In a crawler's drive, a planetary gearhead with its motor hangs from a bevel gearbox. Design the housing that joins the two; lengths run from the gearbox's face.

1. Gearbox: pilot 30 mm across and 2.5 long, four M4 threads on a 32 mm square.
2. Gearhead: the same pilot, and a 74 mm flange with four M4 clearance holes on a radius of 32.5 mm.
3. Each unit's 12 mm shaft reaches 24.3 mm past its mounting face. The shafts must not touch. A sleeve 24 mm across and 43 long couples them inside.
4. It passes on 45 Nm at the peak, and carries 2.2 kg of gearhead and motor.
5. A battery lies 40 mm from the axis.
6. Ten are needed a year.

The two shafts take 48.6 mm between them, so the adapter is 50 mm long and leaves 1.4 mm between their ends.

Both pilots are 30 mm, so one straight bore centres both units and keeps their shafts in line. It also clears the turning sleeve by 3 mm all round. The part is turned from aluminium 6061-T6, then drilled and tapped.

The gearbox's screws lie inside the 58 mm body. They go in from the gearhead's end, down 7.5 mm bores, and clamp a foot 8 mm thick, so ordinary short M4 screws do. At 45 Nm each of the four carries 45 / (4 × 0.0226) = 500 N across the joint, which their clamping must hold by friction.

The other end widens to a 74 mm flange, 8 mm thick, with four M4 threads. They sit at 45° to the long bores and so miss them. The flange's 37 mm radius stays 3 mm off the battery.

The model, in CadQuery:

```python
"""Adapter. One bore centres gearbox and gearhead."""

import cadquery as cq

lead_in = 0.5
clearance = {3: 3.4, 4: 4.5, 5: 5.5, 6: 6.6, 8: 8.5}
counterbore = {4: (7.5, 4.4), 5: (10, 5.5)}  # diameter, depth
gearbox_screws = 32
gearbox_pilot_d = 30
adapter_l, adapter_d, adapter_flange_d, adapter_flange_t, adapter_ring_r, adapter_foot_t = 50, 58, 74, 8, 32.5, 8

adapter_r, flange_r, pilot_r = adapter_d / 2, adapter_flange_d / 2, gearbox_pilot_d / 2
flange_z = adapter_l - adapter_flange_t

adapter_profile = [
    (pilot_r + lead_in, 0),
    (adapter_r - lead_in, 0),
    (adapter_r, lead_in),
    (adapter_r, flange_z),
    (flange_r - lead_in, flange_z),
    (flange_r, flange_z + lead_in),
    (flange_r, adapter_l - lead_in),
    (flange_r - lead_in, adapter_l),
    (pilot_r + lead_in, adapter_l),
    (pilot_r, adapter_l - lead_in),
    (pilot_r, lead_in),
]

adapter = (
    cq.Workplane("XZ")
    .polyline(adapter_profile)
    .close()
    .revolve(360, (0, 0), (0, 1))
    .faces(">Z")
    .workplane(origin=(0, 0, adapter_l))
    .rarray(gearbox_screws, gearbox_screws, 2, 2)
    .cboreHole(clearance[4], counterbore[4][0], adapter_l - adapter_foot_t)
    .faces(">Z")
    .workplane(origin=(0, 0, adapter_l))
    .polarArray(adapter_ring_r, 0, 360, 4)
    .hole(4, adapter_flange_t)
)

result = adapter
```
